- Passes the push of a hydraulic tilt cylinder to a frame that swings about a distant pivot. As the frame swings, the point of push moves slightly up and down in it.
- Datum: the axis of the cylinder's steel pin, 24.94 mm in diameter, held in a fork 26 mm wide inside.
- The frame's lug is a 25 mm steel plate with an upright slot 34.08 mm wide. The slot's straight sides run from 18.2 mm below the axis to 17.2 mm above it, before the corners begin.
- Travel in the slot: 1.2 mm down, 0.2 mm up. The frame also turns by 6° about the pin.
- Push: up to 41 kN, at 3° a second.
- Grease enters at the slot's lower end.
- To be renewed without replacing lug or pin. 500 a year.

A round pin straight in the slot would touch it along a line and dent it under 41 kN. A block between them turns that into two broad contacts: a bore on the pin and flat faces in the slot.

It is 34 x 34 mm and 25 mm thick, which leaves 0.08 mm across the slot and 1 mm in the fork. The flat face sees 41,000 / (34 x 25) = 48 MPa and the bore 41,000 / (25 x 25) = 66 MPa. Phosphor bronze bears that at this slow, greased movement, and it wears before the steel lug or pin does.

At 34 mm high the block just reaches the ends of the slot's straight sides at both ends of its travel, so it never rides on a corner.

It is sawn from flat bar. Only the two sliding faces are milled, and the 25 mm bore is reamed. A 4 mm hole from the lower face leads grease to the pin.

The model, in CadQuery:

```python
"""Die block."""

import cadquery as cq

CLEVIS_D = 25
LUG_T = 25
DIE = 34

result = (
    cq.Workplane("XY")
    .box(DIE, DIE, LUG_T)
    .faces(">Z")
    .workplane()
    .hole(CLEVIS_D)
    .cut(cq.Workplane("XZ").circle(4 / 2).extrude(DIE / 2))  # for the grease
)
```
